We need a removable cover for the battery opening in a robot's tail, 214 mm wide and 189 mm high. From the middle of the opening's lower edge, M6 threads lie 120 mm to each side, at 15, 95 and 175 mm up; a foam gasket, squeezed to 2 mm, lies between cover and wall and should overlap the opening by 12 mm above and below. A charging socket with a 34 mm flange stays in the wall, 134 mm to the right and 137 mm up, and must remain usable. A clamp welded to the cover's inside holds a 13.8 kg battery, which can push outward with 270 N in a 2 g jolt. Outdoors, opened by hand tools, 30 a year.

The screws stand in two columns, 240 mm apart, with none along the top and bottom edges. A plain sheet would bow there and let the foam go slack. So the hatch is 3 mm 5052-H32, laser-cut, with its upper and lower edges folded outward into 16 mm flanges that stiffen just those two runs.

It is 262 mm wide and 225 mm high, which leaves a flat face over the whole gasket between the bends. If the battery's 270 N all acted in the middle, it would bend the cover by 270 × 240 / 4 = 16 N m: 48 MPa in the flat sheet alone, below the 65 MPa that this alloy keeps beside a weld.

A round notch of 38 mm in the right edge goes past the charging socket with 2 mm to spare. Six 6.6 mm holes take the screws.

CAD program (CadQuery, mm):

```python
"""Tail hatch. The rear battery slides out through the tail.
Seen from outside, x runs to the right and y up, from a point 106 mm below the middle of the opening's lower edge; z runs outward from the wall's outer face."""

import cadquery as cq

COVER_T = 3
GASKET_T = 2
HATCH_ZS = (106, 295)
HATCH_LAP = 12
HATCH_EDGE = 131
HATCH_LIP = 16
HATCH_SCREWS = [(y, z) for y in (-120, 120) for z in (121, 201, 281)]
CHARGE_AT = (134, 243)
CLEAR = {3: 3.4, 4: 4.5, 5: 5.5, 6: 6.6, 8: 9, 10: 11}

LID_TOP = GASKET_T + COVER_T

low, high, lip = HATCH_ZS[0] - HATCH_LAP - 2 * COVER_T, HATCH_ZS[1] + HATCH_LAP + 2 * COVER_T, GASKET_T + HATCH_LIP

# The inside of the folded sheet, with bends of radius COVER_T
inside = (
    cq.Workplane("XY", origin=(0, low + COVER_T, LID_TOP))
    .box(2 * HATCH_EDGE, high - low - 2 * COVER_T, lip - LID_TOP, centered=(True, False, False))
    .edges("|X and <Z")
    .fillet(COVER_T)
)

hatch = (
    cq.Workplane("XY", origin=(0, low, GASKET_T))
    .box(2 * HATCH_EDGE, high - low, HATCH_LIP, centered=(True, False, False))
    .edges("|X and <Z")
    .fillet(2 * COVER_T)
    .cut(inside)
)

hatch = (
    hatch.copyWorkplane(cq.Workplane("XY", origin=(0, 0, GASKET_T)))
    .pushPoints(HATCH_SCREWS)
    .circle(CLEAR[6] / 2)
    .cutBlind(COVER_T)
    .pushPoints([CHARGE_AT])
    .circle(38 / 2)
    .cutBlind(COVER_T)
)

result = hatch
```
